- Hangs a wall light on one screw; visible, polished brass look.
- Datum: the edge of the round base, 82.5 mm from its axis. Outward is positive. The back face lies 1 mm off the wall.
- Wall screw: head up to 12 mm, shank up to 6 mm. The light must drop onto it and stay.
- Inside the base: an iron seat, 4 mm in front of the back face, 20.8 mm wide, from −20.8 to −11.5 mm. Two tapped M3 holes at −16 mm, 10 mm apart; the screws go in from the wall side and must lie flush.
- The base's thin cover has a notch 20.8 mm wide and 4.4 mm high above the back face. It must not be loaded.
- Load: 74 N down and 32 N toward the wall, at the screw.
- Up to 40 mm may stand out of the base.
- 1,000 a year, indoors.

Two loads meet here, the hanging weight and a 32 N pull that bends the tail. The loop is milled from brass C360 flat bar in one outline, then tumbled and lacquered.

A keyhole lets the light drop onto its screw. The eye is 12.5 mm, centred 7.5 mm out, and passes a 12 mm head. The 7.5 mm slot ends 2.75 mm short of the tip. The loop stands out 21 mm.

Outside the base it is 5.5 mm thick. The tail steps down to 4 mm, to fit between seat and back face, and is 20 mm wide, so it clears the notch by 0.4 mm a side. Bending is worst at the two countersunk screws: 32 N × 31 mm = 990 N mm. Taking the countersinks at full width leaves 6.4 × 4² / 6 = 17 mm³, so 58 MPa, well within this brass. The front edges have 0.8 mm chamfers.

CAD program (OpenSCAD, mm):

```openscad
// Loop.

$fn = 96;

BASE_R = 82.5;
SCREW_R = 66.5;
M3_HOLE = 3.4;
M3_SINK = 6.8;
LOOP_SCREWS = [[-5, SCREW_R], [5, SCREW_R]];
LOOP_W = 20;
LOOP_T = 5.5;
LOOP_EDGE = 0.8;
EYE_AT = 7.5;
EYE_D = 12.5;
HANG_AT = 14.5;
HANG_D = 7.5;
NECK_R = 2;
TAIL_L = 22;
TAIL_T = 4;
TAIL_PLAY = 0.4;
// corners: x, y, radius
LOOP_SIDE = [[LOOP_W / 2, -TAIL_L, 1.5], [LOOP_W / 2, 0.5, 4], [9.2, 3, 6], [9.2, 10, 10], [5.3, 21, 7]];
LOOP = concat(
    LOOP_SIDE,
    [for (i = [len(LOOP_SIDE) - 1 : -1 : 0]) [-LOOP_SIDE[i][0], LOOP_SIDE[i][1], LOOP_SIDE[i][2]]]
);
eps = 0.01;

function xy(p) = [p[0], p[1]];

// points of an arc at height z, grown outwards; a negative r makes a hollow corner
// skip leaves out points at both ends
function arc(c, r, start, turn, grow, z, skip = 0) =
    let (steps = ceil(abs(turn) * $fn / 360))
    [
        for (k = [skip : steps - skip])
            let (a = start + turn * k / steps)
            [c[0] + (r + grow) * cos(a), c[1] + (r + grow) * sin(a), z]
    ];

// outline of the loop with rounded corners
function loop_ring(grow, z) = [
    for (i = [0 : len(LOOP) - 1])
        let (
            n = len(LOOP),
            p = xy(LOOP[i]),
            u = p - xy(LOOP[(i + n - 1) % n]),
            v = xy(LOOP[(i + 1) % n]) - p,
            turn = atan2(cross(u, v), u * v),
            start = atan2(u[1], u[0]) - 90,
            mid = start + turn / 2,
            r = sign(turn) * LOOP[i][2],
            c = p - r / cos(turn / 2) * [cos(mid), sin(mid)]
        )
        each arc(c, r, start, turn, grow, z)
];

// outline of the keyhole with rounded corners between eye and slot
function keyhole_ring(grow, z) =
    let (
        neck_x = HANG_D / 2 + NECK_R,
        neck_a = acos(neck_x / (EYE_D / 2 + NECK_R)),
        neck_y = EYE_AT + neck_x * tan(neck_a)
    )
    concat(
        arc([0, EYE_AT], EYE_D / 2, 180 - neck_a, 180 + 2 * neck_a, grow, z, skip = 1),
        arc([neck_x, neck_y], -NECK_R, neck_a, -neck_a, grow, z),
        arc([0, HANG_AT], HANG_D / 2, 0, 180, grow, z),
        arc([-neck_x, neck_y], -NECK_R, 180, -neck_a, grow, z)
    );

// solid through a stack of rings, from bottom to top
module stack(rings) {
    n = len(rings[0]);
    top = (len(rings) - 1) * n;
    polyhedron(
        points = [for (ring = rings) each ring],
        faces = concat(
            [[for (i = [0 : n - 1]) i]],
            [[for (i = [n - 1 : -1 : 0]) top + i]],
            [
                for (level = [0 : n : top - n], i = [0 : n - 1])
                    let (a = level + i, b = level + (i + 1) % n)
                    each [[a, a + n, b + n], [a, b + n, b]]
            ]
        )
    );
}

module plate() {
    stack([
        loop_ring(0, 0),
        loop_ring(0, LOOP_T - LOOP_EDGE),
        loop_ring(-LOOP_EDGE, LOOP_T)
    ]);
}

module keyhole() {
    stack([
        keyhole_ring(0, -eps),
        keyhole_ring(0, LOOP_T - LOOP_EDGE),
        keyhole_ring(LOOP_EDGE + eps, LOOP_T + eps)
    ]);
}

module screw_hole() {
    translate([0, 0, -eps]) {
        cylinder(h = LOOP_T + 2 * eps, d = M3_HOLE);
        cylinder(h = M3_SINK / 2 + eps, r1 = M3_SINK / 2 + eps, r2 = 0);
    }
}

difference() {
    plate();
    keyhole();

    // the tail steps down under the shell
    translate([0, -BASE_R, TAIL_T])
        cylinder(h = LOOP_T, r = BASE_R + TAIL_PLAY, $fn = 720);

    for (p = LOOP_SCREWS)
        translate([p[0], p[1] - BASE_R, 0])
            screw_hole();
}
```
